At each end of every stator tooth in a small motor, something must insulate the iron and shape the coil as it is wound. One piece should serve both ends. Sizes are in mm, radii from the motor's axis, heights from the core's end.

1. The tooth, one of twelve, is 5.2 wide, with its shoe inside radius 18.7 and the yoke from 31. The bore's radius is 16.8.
2. The core has a 1.5 hole at radius 33.6, on the tooth's centre line.
3. Slot film stands 1 past the core.
4. The coil is of wire 0.96 over its enamel, in four layers, with 12 turns in the first.
5. At the rear end, two 1 mm pins with knurled feet take the wire's ends, at radius 33.2 and 1.9 to each side. They must grip before soldering. A circuit board lies on the formers at height 5.1.
6. The winding reaches about 115 °C.
7. 480,000 a year.

At this number it has to be a moulding that drops straight out of a two-part tool. Glass-filled, flame-retardant PBT stands 115 °C and keeps its shape under the wire's pull.

The floor is 1 mm thick, level with the end of the slot film, and follows the tooth's outline. Two cheeks stand 12.5 mm apart, enough for twelve turns at 11.5. They rise to 5.1: four layers end at about 4.9, so the board rests on the cheeks and not on the wire.

In a gap in the outer cheek stands a block 3.4 high with two holes of 0.99, 2.5 deep, into which the pins are pressed. A moulded hole varies by more than that 0.01 of squeeze, so it is the knurl on each pin's foot that bites and grips. That leaves 1.7 mm under the board to wrap the wire. A 1.4 mm peg below drops into the core's hole and stops the former sliding along the tooth. At the front end the pin holes stay empty, which costs less than a second tool.

The part in CadQuery (millimetres):

```python
"""Coil former."""

import math
import cadquery as cq

DRAFT = 1
TEETH = 12
CORE_BORE = 33.6
TOOTH_W, SHOE_X, SLOT_X, SLOT_GAP, SHOE_TIP, SLOT_R = 5.2, 18.7, 31, 2, 17.6, 0.5
PEG_R = 33.6
PEG_D = 1.4
FORMER_T, FORMER_H, FORMER_X, FORMER_W, CHEEK_T = 1, 5.1, (17.3, 35), 15, 1.2
PIN_AT = (33.2, 1.9)
PIN_D = 1
PIN_GRIP = 0.01
PIN_BLOCK = (7.2, 3.4)
PIN_DEPTH = 2.5
PITCH = 360 / TEETH


def polar(radius, angle):
    return radius * math.cos(math.radians(angle)), radius * math.sin(math.radians(angle))


def turned(point, angle):
    x, y = point
    c, s = polar(1, angle)
    return x * c - y * s, x * s + y * c


def slot_outline():
    """Corners of the slot that lies along +x, from its mouth round to its mouth."""
    half = [(CORE_BORE / 2 - 1, -SLOT_GAP / 2), (SHOE_TIP, -SLOT_GAP / 2), *[turned((x, TOOTH_W / 2), -PITCH / 2) for x in (SHOE_X, SLOT_X)]]
    return [*half, (SLOT_X / math.cos(math.radians(PITCH / 2)), 0), *[(x, -y) for x, y in reversed(half)]]


def slot():
    return (
        cq.Workplane("XY")
        .polyline(slot_outline())
        .close()
        .extrude(FORMER_T)
        .edges("|Z")
        .filter(lambda e: e.Center().x > SHOE_TIP + 0.1)
        .fillet(SLOT_R)
    )


PINS = [(PIN_AT[0], k * PIN_AT[1]) for k in (1, -1)]  # a coil's start and finish
PIN_Z = PIN_BLOCK[1] - PIN_DEPTH


def make_coil_former():
    """Lies on one end of the tooth along +x: two cheeks for the coil, a block for its pins, and a peg."""
    inner, outer = FORMER_X
    cheek = SLOT_X + 0.1
    corner = (False, True, False)

    former = cq.Workplane("XY", origin=(inner, 0, 0)).box(outer - inner, TOOTH_W + 1.2, FORMER_T, centered=corner)
    former = former.union(
        cq.Workplane("XY", origin=(SLOT_X - 1, 0, 0)).box(outer - SLOT_X + 1, FORMER_W, FORMER_T, centered=corner)
    )
    for angle in (-PITCH / 2, PITCH / 2):
        former = former.cut(slot().rotate((0, 0, 0), (0, 0, 1), angle))

    top = cq.Workplane("XY", origin=(0, 0, FORMER_T))
    inner_cheek = (
        top.center(inner + 0.1 + CHEEK_T / 2, 0)
        .rect(CHEEK_T, TOOTH_W - 0.2)
        .extrude(FORMER_H - FORMER_T, taper=DRAFT)
    )
    former = former.union(inner_cheek)
    wing_y = (FORMER_W - 1 + PIN_BLOCK[0]) / 4
    for y in (wing_y, -wing_y):
        wing = (
            top.center(cheek + CHEEK_T / 2, y)
            .rect(CHEEK_T, (FORMER_W - 1 - PIN_BLOCK[0]) / 2)
            .extrude(FORMER_H - FORMER_T, taper=DRAFT)
        )
        former = former.union(wing)

    block = (
        top.center((cheek + outer - 0.1) / 2, 0)
        .rect(outer - cheek - 0.1, PIN_BLOCK[0] + 0.4)
        .extrude(PIN_BLOCK[1] - FORMER_T, taper=DRAFT)
    )
    pins = (
        cq.Workplane("XY", origin=(0, 0, PIN_Z))
        .pushPoints(PINS)
        .circle((PIN_D - PIN_GRIP) / 2)
        .extrude(PIN_DEPTH)
    )
    peg = cq.Workplane("XY").center(PEG_R, 0).circle(PEG_D / 2).extrude(-2)
    return former.union(block).cut(pins).union(peg)


result = make_coil_former()
```
